- Holds a cargo box under a drone, and is drawn out to drop it.
- Datum: the middle of the lug on the box's lid, with the bolt home. The bolt lies level and slides aft.
- Lug: 7 mm eye, in a 12 mm gap between guides bored 6.4 mm. The guides run from 38.5 mm aft to 17 mm forward.
- The bolt is drawn 19.8 mm and must then clear the lug, which reaches 4.9 mm aft at its eye.
- A link 2.5 mm thick pulls it by a shoulder screw with an M3 thread, 46 mm aft. The screw's shoulder seats 3 mm beside the bolt's axis.
- An inductive sensor 9.5 mm forward must see metal only when the bolt is home. It is 4 mm across, has a rated range of 1 mm, and its face stands 0.5 mm above the shank when that is centred in the guides.
- A box held slightly low must still be caught.
- Load: 84 N across the bolt.
- Rain and dust. 60 a year.

A sliding pin in rain wants a hard, smooth, rustless surface, and its sensor wants a magnetic steel, so I turn it from 17-4 PH stainless. Bought as bar already aged to H1150, it needs only passivating. It machines more slowly than 303, which matters little at 60 a year.

The shank is 6 mm, with 0.4 mm of play in the guides. Over the 12 mm gap, 84 N bends it by 84 × 12 / 4 = 252 N·mm, or 12 MPa, so strength is no worry.

The tip stands 14.5 mm forward when home, which brings the end of the full shank to 11.5 mm, under the front edge of the sensor's face. Drawn 19.8 mm, it ends 5.3 mm aft, just clear of the lug. The last 3 mm taper to a 2 mm point, which finds the eye of a low box and lifts it as the bolt goes home.

The sensor decides both the steel and the taper. Its 1 mm range is for mild steel and falls to about 0.7 mm on 303; the box presses the shank 0.2 mm down in the guides, so 0.5 + 0.2 = 0.7 mm from the face, which leaves nothing to spare. 17-4 PH is magnetic, keeps nearly all of the range and stands rain as well as 303. A 5 mm taper would leave half the face looking at the taper; 3 mm puts full shank under the whole face and leaves the tip where it is.

I also ask the designer of the sensor's mount to set it 0.3 mm above the centred shank, instead of 0.5 mm. The loaded shank then lies 0.3 + 0.2 = 0.5 mm from the face. Only about 0.8 mm of the rated range is sure, so 0.3 mm is left to allow for the shank's roundness; at 0.5 mm it would be 0.1 mm. A shank at the top of its play still clears the face by 0.1 mm.

The sensor may now see the bolt early, up to 4 mm short of home, when full shank is under only part of its face. That shank then ends at least 11.5 - 4 = 7.5 mm forward. The front guide starts at 6 mm, so the shank is 1.5 mm or more inside it and the lug is already held from both sides.

The tail is an 8 mm head, 12 mm long, to give the M3 thread some depth. One side is milled flat 3 mm from the axis, as a seat for the screw's shoulder. Overall length is 66.5 mm.

The model, in CadQuery:

```python
"""Release bolt, of 17-4 PH stainless, which its sensor sees better than 303. The origin is its tip, and z points forward along it; BOLT_TIP and BOLT_PIN_X are measured from the lug's middle, with the bolt home."""

import cadquery as cq

BOLT_D = 6
BOLT_TIP = 14.5
BOLT_L = 66.5
BOLT_HEAD = (8, 12)
BOLT_NOSE = (2, 3)  # so short that the sensor's whole face looks at full shank
BOLT_PIN_X = -46
BOLT_FLAT = 3


def make_release_bolt():
    bolt = (
        cq.Workplane("XZ")
        .polyline([
            (0, 0),
            (BOLT_NOSE[0] / 2, 0),
            (BOLT_D / 2, -BOLT_NOSE[1]),  # the nose lifts a box that is held low
            (BOLT_D / 2, BOLT_HEAD[1] - BOLT_L),
            (BOLT_HEAD[0] / 2, BOLT_HEAD[1] - BOLT_L),
            (BOLT_HEAD[0] / 2, -BOLT_L),
            (0, -BOLT_L),
        ])
        .close()
        .revolve(360, (0, 0), (0, 1))
    )
    flat = (
        cq.Workplane("XY", origin=(0, -BOLT_FLAT - BOLT_HEAD[0], -BOLT_L))
        .box(BOLT_HEAD[0], BOLT_HEAD[0], BOLT_HEAD[1], centered=(True, False, False))
    )
    pin_hole = (
        cq.Workplane("XZ", origin=(0, 0, BOLT_PIN_X - BOLT_TIP))
        .circle(3 / 2)
        .extrude(BOLT_HEAD[0], both=True)
    )
    return bolt.cut(flat).cut(pin_hole)


result = make_release_bolt()
```
